Design the disc that takes the air pressure in a 25 mm bore and holds the piston seal. Its front face is the datum and bears on the rod's shoulder, 9.96 mm across. The rod goes on through it as a 6.96 mm shank.

The bought seal hooks over a flange 20.5 mm across and 1 mm thick, into a groove 18.5 mm across and 1.5 mm wide. An O-ring 7 × 1 has to stop air creeping along the shank.

Behind the disc, at 3.3 mm, comes the flat face of the piston's other half, 21.3 mm across. A loose magnet ring, 24 mm outside and 22 mm inside, lies round that half, and your disc must keep it from sliding forward. No metal may touch the bore.

A nut clamps the stack with about 3.3 kN. Air adds 412 N at 10 bar. The yearly need is 3,000.

Flange and groove take 2.5 of the 3.3 mm, so 0.8 mm is left for a land behind the seal. I make it 24 mm across. It covers the magnet fully and stays 0.5 mm a side off the bore. So thin a land is enough because the other half backs it out to 21.3 mm.

It is turned from 6061-T6 bar. The clamp bears on a ring between 7.6 and 9.96 mm, about 32 mm², so it sees some 100 MPa, well inside what this alloy takes.

The O-ring gets a seat 8.5 mm across and 1.6 mm deep, open to the back. A plain boring cut makes it, where a closed groove inside a 7 mm hole would need a tiny hooked tool; the other half shuts it. On the shank the cord is squeezed by 23%. The seat's mouth is chamfered to lead the ring in, and the front of the bore is chamfered to clear the root of the rod's shoulder.

The part in build123d (millimetres):

```python
"""Front piston half. The face toward the air lies on z = 0; then flange, seal groove and land."""

from build123d import *

EDGE = 0.3  # broken edges, and the depth added to the O-ring's seat for its lead-in
GLAND_WIDTH, GLAND_DEPTH = 1.3, 0.75  # the O-ring's seat: its length without the lead-in, and its depth out from the 7 mm bore
SHANK_D = 7
PISTON_D = 24
FLANGE_D, FLANGE = 20.5, 1
GROOVE_D, GROOVE, LAND = 18.5, 1.5, 0.8
RING_SEAT_D, RING_SEAT = SHANK_D + 2 * GLAND_DEPTH, GLAND_WIDTH + EDGE
HALF = FLANGE + GROOVE + LAND
UP = (Align.CENTER, Align.CENTER, Align.MIN)


def circles(shape, diameter):
    """The round edges of that size, lowest first."""
    return shape.edges().filter_by(GeomType.CIRCLE).filter_by(lambda edge: abs(2 * edge.radius - diameter) < 0.01).sort_by(Axis.Z)


with BuildPart() as half:
    Cylinder(FLANGE_D / 2, FLANGE, align=UP)
    chamfer(half.edges().group_by(Axis.Z)[0], EDGE)
    Cylinder(GROOVE_D / 2, HALF, align=UP)
    with Locations((0, 0, HALF - LAND)):
        Cylinder(PISTON_D / 2, LAND, align=UP)
    with Locations((0, 0, HALF)):  # the O-ring's seat, with a lead-in
        CounterBoreHole(SHANK_D / 2, RING_SEAT_D / 2, RING_SEAT)
    chamfer(circles(half, RING_SEAT_D)[-1], EDGE)
    chamfer(circles(half, SHANK_D)[0], EDGE)  # clears the root of the rod's shoulder

result = half.part
```
